High on a driverless truck's arch, a short mast carries the navigation scanner. We need the bracket that ties the mast to the arch's top plate. If it sways, the truck loses its way.

Datum: the mast's rear mounting face, on the centreline, at the top of the plate; x right, y rearward, z up, in mm.

- The top plate is mild steel, 10 thick, and spans x = ±128 and y = -135 to 15. The mast passes down through it.
- The mast is 100 wide and 52 deep over its pads. Four M6 threads in its rear face lie at x = ±25, z = 40 and 160.
- The scanner is 156 wide and hangs from z = 87 to 245, ahead of y = -61. It looks 190° forward from y = -133; nothing may enter that view.

Mast, scanner and lamp weigh about 9 kg. Allow three times that for bumps in the floor. Quantity: 100 a year.

Stiffness matters more than strength here, since the load is only about 270 N. A flat upright plate would flex fore and aft, so the holder is a U of 4 mm S235. The back lies against the mast's rear face, and two sides reach 82 forward of it. All three lower edges are welded to the top plate.

It is 195 high, so both rows of screws, 120 apart, hold the mast well above the plate. Four 6.6 holes take the M6 screws from behind, where a key has free access.

The U is 190 wide outside. Its inner faces stand at ±91, which leaves 13 beside the 156 wide scanner. At that width the edge of the scanner's view runs near y = -125, about 43 ahead of the sides.

Laser cutting and two bends make it in one piece. Each side also has two 9 mm holes.

The part in build123d (millimetres):

```python
"""Mast holder, in the truck's coordinates: the brief's datum lies at x = 0, y = 127, z = 2710, and the axes point the same way."""

import math
from build123d import *

CLEAR = {3: 3.4, 4: 4.5, 5: 5.5, 6: 6.6, 8: 9, 10: 11, 12: 13}  # clearance holes


def grid(us, vs):
    return [(u, v) for u in us for v in vs]


def both(u, middle=0):
    return (middle - u, middle + u)


ARCH_TOP = 2700
SEAT_T = 10
HOLDER_HALF = 95
HOLDER_TOP = 2905
HOLDER_T = 4
HOLDER_HOLES = grid((62,), (2735, 2815))
MAST_D = 40
MAST_Y = 81
MAST_PAD_T = 6
MAST_PAD_HOLES = both(25)
REAR_PADS = (2750, 2870)
MAST_SCREWS = grid(MAST_PAD_HOLES, REAR_PADS)
MAST_BACK = MAST_Y + MAST_D + MAST_PAD_T


def plane_z(z):
    return Plane.XY.offset(z)


def on(plane, points, flip=False):
    """Places at points of a plane, with z along its normal, or against it."""
    return [plane.location * Pos(*p) * Rot(180 * flip, 0, 0) for p in points]


def outline(*corners):
    """A face from corners (u, v) or (u, v, radius)."""
    points, edges, ends = [Vector(c[0], c[1]) for c in corners], [], []
    for k, corner in enumerate(corners):
        p, r = points[k], corner[2] if len(corner) > 2 else 0
        a, b = (points[k - 1] - p).normalized(), (points[(k + 1) % len(points)] - p).normalized()
        half = math.acos(max(-1, min(1, a.dot(b)))) / 2
        ends.append((p + a * (r / math.tan(half)), p + b * (r / math.tan(half))))
        edges.append([Edge.make_three_point_arc(ends[k][0], p + (a + b).normalized() * (r / math.sin(half) - r), ends[k][1])] if r else [])
    for k in range(len(corners)):
        start, end = ends[k][1], ends[(k + 1) % len(corners)][0]
        if (end - start).length > 1e-6:
            edges[k].append(Edge.make_line(start, end))
    face = Face(Wire([e for run in edges for e in run]))
    return face if face.normal_at().Z > 0 else -face


def strip(t, r, *points):
    """The section of a bent sheet, inner radius r. The points lie on one face; the metal lies to their left."""
    ways = [(Vector(*b) - Vector(*a)).normalized() for a, b in zip(points, points[1:])]
    near, far = [], []
    for k, p in enumerate(points):
        a, b = ways[max(k - 1, 0)], ways[min(k, len(ways) - 1)]
        q = Vector(*p) + Vector(-a.Y - b.Y, a.X + b.X) * (t / (1 + a.dot(b)))
        radii = (0, 0) if a is b else (r + t, r) if a.cross(b).Z > 0 else (r, r + t)
        near.append((*p, radii[0]))
        far.append((q.X, q.Y, radii[1]))
    return outline(*near, *far[::-1])


CUT = Mode.SUBTRACT


def rounds(d, points, start, end, plane=Plane.XY, mode=Mode.ADD):
    """Cylinders from start to end along a plane's normal."""
    with Locations(*on(plane.offset((start + end) / 2), points)):
        Cylinder(d / 2, abs(end - start), mode=mode)


def holes(d, points=((0, 0),), start=-4000, end=4000, plane=Plane.XY):
    rounds(d, points, start, end, plane, CUT)


with BuildPart() as holder:
    back = MAST_BACK + HOLDER_T
    extrude(plane_z(ARCH_TOP + SEAT_T) * strip(HOLDER_T, HOLDER_T, (HOLDER_HALF, 45), (HOLDER_HALF, back), (-HOLDER_HALF, back), (-HOLDER_HALF, 45)), HOLDER_TOP - ARCH_TOP - SEAT_T)
    holes(CLEAR[6], MAST_SCREWS, plane=Plane.XZ)
    holes(CLEAR[8], HOLDER_HOLES, plane=Plane.YZ)

result = holder.part
```
